A 3-tonne hand chain hoist, used in dust and damp, carries its working parts between two side plates 40 mm apart, and this is the one beside the hand wheel (3,000 a year). Measured right and up from the sheave's axis, seen from inside, it holds the sheave's 62 mm ball bearing with its stop ring; the hanging pin, 21.8 mm stepped to 19.8, at (12, 62); two 7.6 mm roller journals at (±32, 32); the chain anchor's 10.1 mm pin end at (-51, -53); a 5 x 10 mm stripper tab at (0, -42); three knurled 11.08 mm stay bolts at (±72, 46) and (0, -80); and two 10 mm pawl pins at ±(50.1, 1.2), with 1 mm spring toes at ±(58.7, 14.3). Bearing and hanging pin each load it with up to 11.8 kN; if the chain runs out, the anchor pulls toward the sheave with 7.4 kN and the bearing's load rises to 14 kN.

The pins and stay bolts must sit true to the sheave's bearing, so I use one flat piece and let nothing distort it after boring. It is laser-cut from 5 mm 42CrMo4 bought already tempered, bored and reamed in one set-up, then tumbled and zinc-plated.

The hanging pin presses on its hole with 11,800 / (19.8 x 5) = 119 MPa. Above that hole 11.5 mm of steel remains, which shears at 11,800 / (2 x 11.5 x 5) = 103 MPa. The anchor's pin gives 7,400 / (10.1 x 5) = 147 MPa. Only 5.4 mm is left outside its hole, but the pull goes inward.

The hanging pin's hole is 20 mm, so the 21.8 mm body of the pin cannot pass through. The stay bolts press into 11 mm holes. The stripper's slot is 5.7 x 10.7 mm, loose enough to stay as cut. The shield outline, about 176 by 179 mm, follows the outer holes.

CAD program (CadQuery, mm):

```python
"""Wheel plate."""

import cadquery as cq

PLATE_T = 5
SHIELD = [(0, -98, 22), (86, -47, 92), (88, 60, 15), (0, 89, 80)]  # corners with their radii; the left half is alike
STAYS = [(-72, 46), (72, 46), (0, -80)]
STAY_SEAT = 11
HOOK_PIN_AT = (12, 62)
HOOK_PIN_END = 20
TAIL_PIN_AT = (-51, -53)
TAIL_HOLE = 10.5
JOURNAL_D = 8  # holes for the ends of the rollers
ROLLERS = [(-32, 32), (32, 32)]
STRIPPER_AT = 42
STRIPPER_TAB = 10
ROUGH_PLAY = 0.7
BALL_BEARING = (35, 62, 14)
PAWL_AT = (44, 24)
PAWL_PIN_SEAT = 10
PAWL_COIL = 7
PAWL_LEG = 12


def rounded(corners, thickness):
    """A plate with an outline from (x, y, radius) corners."""
    body = cq.Workplane("XY").polyline([c[:2] for c in corners]).close().extrude(thickness)
    for x, y, radius in corners:
        if radius:
            body = body.edges(cq.selectors.NearestToPointSelector((x, y, thickness / 2))).fillet(radius)
    return body


def mirrored(half):
    return half + [(-x, y, radius) for x, y, radius in half[::-1] if x]


def seen_from_back(place):
    x, y, _ = place.toTuple()[0]
    return (-x, y)


PAWL_PLACES = [
    cq.Location((0, 0, 0), (0, 0, 1), turn) * cq.Location((*PAWL_AT, 0)) for turn in (-30, 150)
]  # seen from the wheel side
PAWL_PINS = [seen_from_back(place) for place in PAWL_PLACES]
SPRING_HOLES = [seen_from_back(place * cq.Location((PAWL_LEG + 2, -PAWL_COIL, 0))) for place in PAWL_PLACES]
PLATE_HOLES = [(BALL_BEARING[1], [(0, 0)]), (JOURNAL_D, ROLLERS), (TAIL_HOLE, [TAIL_PIN_AT])]  # housing seat 6007 NR, one plate wide
WHEEL_PLATE_HOLES = PLATE_HOLES + [(STAY_SEAT, STAYS), (HOOK_PIN_END, [HOOK_PIN_AT]), (PAWL_PIN_SEAT, PAWL_PINS), (1.4, SPRING_HOLES)]

plate = rounded(mirrored(SHIELD), PLATE_T).cut(
    cq.Workplane("XY")
    .center(0, -STRIPPER_AT)
    .rect(PLATE_T + ROUGH_PLAY, STRIPPER_TAB + ROUGH_PLAY)
    .extrude(PLATE_T)
)
for d, places in WHEEL_PLATE_HOLES:
    plate = plate.cut(cq.Workplane("XY").pushPoints(places).circle(d / 2).extrude(PLATE_T))

result = plate
```
